We need the back of a hand-held 480 V tester's case. In mm, y runs up the centreline and z points forward. It meets the front half at z=−30.5 on an outline from y=2.5 to 201.5, 77 wide at the waist, 105 above y=124; the front has an inner rebate there, 1.25 in from the outside and 1.4 deep. A rubber boot 2.5 thick goes over both halves. Front bosses for 2.9 tapping screws end at z=−13, at (±30,13) and (±42.5,193). A household socket, 44 round and 34 deep, seats at z=−58 on (−10,160), with 2.9 screws on a 38 square. An M12 fuse holder, flats 11 apart and 26 deep, seats there too, at (27,160). The board's back is at z=−14.6 and its top edge at y=176.3. A 480 V stud at (25,172) needs a barrier from a pilot stud that ends at x=28, y=178.8, z=−22. Users drop it. Yearly need: 3,000.

Only the household socket and fuse need the depth to z = −58. I keep the rear face at −34.5 and add a hump of 80 × 57 mm just for them, so the rest stays slim to hold. The socket's body then ends 9.4 mm behind the board.

It is moulded in PC-ABS V0 with 2.5 mm walls, for insulation and toughness. A 1.3 mm lip stands 1.2 mm proud of the joint and enters the front's rebate with 0.15 mm of side play, which lines up the halves.

Four towers reach forward to the front bosses. Screw heads drop down 6.4 mm wells onto seats 2.5 mm thick, so screws of 13 mm or less reach. The socket's screws get bosses 9 mm deep, and the fuse holder a hole with flats against turning.

The barrier rises from the hump's floor to z = −13.2. It is 19 mm wide and 1.2 mm thick at its tip, because only 2.5 mm is free between the board's edge and the pilot stud.

The part in FreeCAD (millimetres):

```python
"""Rear shell."""

import math

import FreeCAD as App
import Part
from FreeCAD import Vector

LENGTH = 204
BOOT_PLAN = [(49, 0, 16), (41, 50, 250), (41, 121, 3), (55, 124, 10), (54, LENGTH, 10)]
BOOT_WALL, WALL, EDGE_R, DRAFT = 2.5, 2.5, 6, 1
INSIDE = BOOT_WALL + WALL
REAR_Z, SPLIT_Z, LAP = -37, -30.5, 1.2
PLAY = 0.2
BOARD_Z = -13
CASE_SCREWS = [(s * x, y) for x, y in ((30, 13), (42.5, 193)) for s in (-1, 1)]
PILOT_D = 2.3
CLEAR_D = 3.2
WELL_D = 6.4
BOSS_D = 6
SEAT_T = 2.5
POD, POD_Y, POD_Z = (80, 57), 160, -58
MAINS_X = -10
FUSE_X = 27
MAINS_SCREW_PITCH = 38
MAINS_BOSS_H = 9
PARTITION, PARTITION_AT = (19, 1.2), (28.4, 177.4, -13.2)
SOCKET_D = 12
SOCKET_FLATS = 11


def post(d, tip, root, draft=0.6):
    """A boss or core pin, d across at z = tip and wider toward z = root."""
    height = abs(root - tip)
    root_r = d / 2 + height * math.tan(math.radians(draft))
    return Part.makeCone(d / 2, root_r, height, Vector(0, 0, tip), Vector(0, 0, root - tip))


def pilot_hole(mouth, floor):
    """For a tapping screw: on size at its mouth, and drafted toward its floor."""
    return post(PILOT_D, mouth, floor, -0.5)


def keyed_hole():
    """The cut-out for the fuse holder, whose two flats keep it from turning."""
    width, length = SOCKET_FLATS + PLAY, 2 * SOCKET_D
    flats = Part.makeBox(width, length, WALL, Vector(-width / 2, -length / 2, 0))
    return Part.makeCylinder((SOCKET_D + PLAY) / 2, WALL).common(flats)


def plan(corners, z, inset=0):
    """A symmetric outline with rounded corners, at height z."""
    corners = corners + [(-x, y, r) for x, y, r in reversed(corners)]
    points = [Vector(x, y, z) for x, y, _ in corners]
    arcs = []
    for i, (_, _, r) in enumerate(corners):
        p = points[i]
        u = (p - points[i - 1]).normalize()
        v = (points[(i + 1) % len(points)] - p).normalize()
        u_in, v_in = Vector(-u.y, u.x, 0), Vector(-v.y, v.x, 0)
        turn = math.atan2(u.cross(v).z, u.dot(v))
        side = math.copysign(1, turn)  # -1 at a hollow corner
        setback = r * math.tan(abs(turn) / 2)
        centre = p - u * setback + u_in * (side * r)
        arcs.append((
            p - u * setback + u_in * inset,
            centre + (p - centre).normalize() * (r - side * inset),
            p + v * setback + v_in * inset,
        ))
    edges = []
    for i, (start, middle, end) in enumerate(arcs):
        edges.append(Part.LineSegment(arcs[i - 1][2], start).toShape())
        edges.append(Part.Arc(start, middle, end).toShape())
    return Part.Wire(edges)


def hull(inset):
    """The instrument's body up to the split, so far inside the boot's skin."""
    rear = REAR_Z + inset
    flare = (SPLIT_Z - rear) * math.tan(math.radians(DRAFT))
    body = Part.makeLoft([plan(BOOT_PLAN, rear, inset - flare), plan(BOOT_PLAN, SPLIT_Z, inset)], True, True)
    rim = [e for e in body.Edges if e.CenterOfMass.z < rear + 0.1]
    return body.makeFillet(EDGE_R - inset, rim)


def pod(inset):
    """The hump on the rear shell that takes the mains socket and the fuse."""
    corners = [(POD[0] / 2, POD_Y - POD[1] / 2, 8), (POD[0] / 2, POD_Y + POD[1] / 2, 8)]
    top, bottom = REAR_Z + INSIDE, POD_Z + inset
    taper = (top - bottom) * math.tan(math.radians(DRAFT))
    hump = Part.makeLoft([plan(corners, bottom, inset + taper), plan(corners, top, inset)], True, True)
    rim = [e for e in hump.Edges if e.CenterOfMass.z < bottom + 0.1]
    return hump.makeFillet(3 - inset, rim)


shell = hull(BOOT_WALL).cut(hull(INSIDE))

lip_z = REAR_Z + INSIDE
lip_h = Vector(0, 0, SPLIT_Z + LAP - lip_z)
lip = Part.Face(plan(BOOT_PLAN, lip_z, INSIDE - WALL / 2 + 0.15)).extrude(lip_h)
lip = lip.cut(Part.Face(plan(BOOT_PLAN, lip_z, INSIDE + 0.2)).extrude(lip_h))
shell = shell.fuse(lip).removeSplitter()

shell = shell.fuse(pod(0)).removeSplitter()
shell = shell.cut(pod(WALL))

for x, y in CASE_SCREWS:
    at = Vector(x, y, 0)
    shell = shell.fuse(post(WELL_D + 3, BOARD_Z, REAR_Z + INSIDE - 0.5).translated(at))
    shell = shell.cut(post(WELL_D, BOARD_Z - SEAT_T, REAR_Z).translated(at))
    shell = shell.cut(Part.makeCylinder(CLEAR_D / 2, 20, at, Vector(0, 0, -1)))

shell = shell.cut(Part.makeCylinder(22.25, 3, Vector(MAINS_X, POD_Y, POD_Z)))
for dx in (-MAINS_SCREW_PITCH / 2, MAINS_SCREW_PITCH / 2):
    for dy in (-MAINS_SCREW_PITCH / 2, MAINS_SCREW_PITCH / 2):
        at = Vector(MAINS_X + dx, POD_Y + dy, POD_Z)
        shell = shell.fuse(post(BOSS_D, MAINS_BOSS_H, 1).translated(at))
        shell = shell.cut(pilot_hole(0, MAINS_BOSS_H).translated(at))

shell = shell.cut(keyed_hole().translated(Vector(FUSE_X, POD_Y, POD_Z)))

height = PARTITION_AT[2] - POD_Z - WALL
sections = []
for z in (-height, 0):  # parts the pilot stud from the 480 V stud
    x, y = (size / 2 - z * math.tan(math.radians(0.5)) for size in PARTITION)
    sections.append(Part.makePolygon([
        Vector(-x, -y, z), Vector(x, -y, z), Vector(x, y, z), Vector(-x, y, z), Vector(-x, -y, z),
    ]))
partition = Part.makeLoft(sections, True, True).translated(Vector(*PARTITION_AT))
shell = shell.fuse(partition)

result = shell.removeSplitter()
Part.show(result)
```
